We need the plate that roofs a grab's oil tank and carries its hydraulics. Datum: centre of the top face, x lengthwise. Walls stand at x ±530 and y ±235; the tank below spans x ±345, and beyond it the underside is open.

- Motor-pump unit, 100 kg, centred at (−215, 0): M12 screws at x 0 and ±145, y ±167 from there, reaching 13 mm in. Below it hang a round body, 225 mm across at most, and, 170 mm out at 45° towards +x +y, a pipe nut 31 mm over corners.
- Valve block: M10 at (260 ±68, ±36), reaching 18 mm in.
- Return filter: 65 mm body at (95, −170); M8 screws 52 mm either side at 45°, reaching 15 mm in.
- Breather G3/4 (85, −45), level switch G3/4 (70, 60), thermostat G1/2 (160, 140).

Wet ash gets in above. No water may enter the tank or stand on the plate. 30 a year.

Everything bolts down from above, and a screw hole that broke through would let water into the oil. That sets the thickness. The M10 holes are tapped 21 mm deep and their drill point ends at 26.6, so a 30 mm plate keeps 3.4 mm of steel under the deepest hole. Only the breather and the two switches are tapped right through, and they seal under their own hexagons.

The outline is 1,060 × 470 mm, plasma-cut from S355, which welds readily to the walls. A 233 mm opening passes the 225 mm body, and a 44 mm slot running out of it at 45° lets the pipe nut through, so the whole unit can be lifted without undoing the pipe. The filter gets a 68 mm hole.

Four 50 mm holes at (±475, ±110) lie beyond the tank and drain the top. All screw holes are drilled in a jig after welding, when the plate has stopped moving.

The part in build123d (millimetres):

```python
"""Deck. The origin is the centre of the underside; the top face, the brief's datum, lies at z = 30."""

import math
from collections import namedtuple
from build123d import *

Thread = namedtuple("Thread", "d pitch core")
Drilled = namedtuple("Drilled", "at along d depth thread tapped", defaults=(None, 0))
M8 = Thread(8, 1.25, 6.8)
M10 = Thread(10, 1.5, 8.5)
M12 = Thread(12, 1.75, 10.2)
G12 = Thread(20.96, 1.814, 19)
G34 = Thread(26.44, 1.814, 24.5)
DOWN = (0, 0, -1)
SIDES = FRONT, REAR = -1, 1
HANDS = LEFT, RIGHT = -1, 1
CORNERS = [(h, s) for h in HANDS for s in SIDES]


def sin(a):
    return math.sin(math.radians(a))


def cos(a):
    return math.cos(math.radians(a))


def tan(a):
    return math.tan(math.radians(a))


def polar(r, a, origin=(0, 0)):
    return origin[0] + r * cos(a), origin[1] + r * sin(a)


def tapped_through(at, along, thread, wall):
    return Drilled(at, along, thread.core, wall + 4 * thread.pitch, thread, wall + 2 * thread.pitch)


def tapped_blind(at, along, thread, depth, drilled=0):
    return Drilled(at, along, thread.core, drilled or math.ceil(depth + 2 * thread.pitch), thread, depth)


GIRDER_X = 550
GIRDER_Y = 255
WALL_T = 20
DECK_T = 30
INNER_X = GIRDER_X - WALL_T
INNER_Y = GIRDER_Y - WALL_T
SCUPPERS = [(h * 475, s * 110, 50) for h, s in CORNERS]  # they drain the bay past the ends of the tank
MOTOR_X = -215
MOTOR_CLOCK = -45
BELL_HOLE_D = 233
PUMP_PLATE_SCREWS = [(h * 145, s * 167) for h in (-1, 0, 1) for s in SIDES]
RISER_Y = 170
RISER_SLOT = 44
BLOCK_X = 260
BLOCK_SCREWS = [(h * 68, s * 36) for h, s in CORNERS]
FILTER_AT = (95, -170)
FILTER_HOLE_D = 68
BREATHER_AT = (85, -45)
LEVEL_AT = (70, 60)
THERMOSTAT_AT = (160, 140)
FILTER_SCREWS = [polar(52, a) for a in (45, 225)]
DECK_HOLES = [
    *[tapped_blind((at[0] + x, at[1] + y, DECK_T), DOWN, thread, depth) for at, thread, depth, spots in (
        ((MOTOR_X, 0), M12, 19.5, PUMP_PLATE_SCREWS), ((BLOCK_X, 0), M10, 21, BLOCK_SCREWS), (FILTER_AT, M8, 18, FILTER_SCREWS)) for x, y in spots],
    *[tapped_through((*at, DECK_T), DOWN, thread, DECK_T) for at, thread in ((BREATHER_AT, G34), (LEVEL_AT, G34), (THERMOSTAT_AT, G12))]]


def outline(*corners):
    """A sketch through corners (x, y) or (x, y, fillet radius)."""
    with BuildSketch(mode=Mode.PRIVATE) as sketch:
        Polygon(*[c[:2] for c in corners], align=None)
        for x, y, r in [c for c in corners if len(c) == 3]:
            fillet(sketch.vertices().sort_by_distance((x, y, 0))[0], r)
    return sketch.sketch


def symmetric(*corners):
    """The corners of a right half, followed by their mirror image."""
    return [*corners, *[(-c[0], *c[1:]) for c in reversed(corners)]]


def plate(corners, t, cut=(), drilled=()):
    """A flat plate with cut holes (x, y, d) and drilled ones."""
    with BuildPart() as part:
        with BuildSketch():
            add(outline(*corners))
            for x, y, d in cut:
                with Locations((x, y)):
                    Circle(d / 2, mode=Mode.SUBTRACT)
        extrude(amount=t)
        drill(drilled)
    return part.part


def oblong(w, y0, y1, r=0):
    return symmetric(*[(w / 2, y, r) if r else (w / 2, y) for y in (y0, y1)])


def drill(holes):
    """Takes drilled holes, with their points and threads, out of the part in hand."""
    for h in holes:
        mouth = [(h.thread.d / 2, 0), (h.thread.d / 2, h.tapped), (h.d / 2, h.tapped)] if h.thread else [(h.d / 2, 0)]
        section = [(0, 0), *mouth, (h.d / 2, h.depth), (0, h.depth + h.d / 2 / tan(59))]
        tool = Solid.revolve(Face(Wire.make_polygon([(r, 0, z) for r, z in section])), 360, Axis.Z)
        add(tool.moved(Location(Plane(h.at, z_dir=h.along)) * Rot(0, 0, 35)), mode=Mode.SUBTRACT)


piece = plate(oblong(2 * INNER_X, -INNER_Y, INNER_Y), DECK_T, [(*FILTER_AT, FILTER_HOLE_D), *SCUPPERS], DECK_HOLES)
x = MOTOR_X

with BuildPart() as part:
    add(piece)
    with BuildSketch(), Locations((x, 0)):
        Circle(BELL_HOLE_D / 2)
        with Locations(polar(RISER_Y / 2, MOTOR_CLOCK + 90)):
            SlotCenterToCenter(RISER_Y, RISER_SLOT, rotation=MOTOR_CLOCK + 90)
    extrude(amount=DECK_T, mode=Mode.SUBTRACT)

result = part.part
```
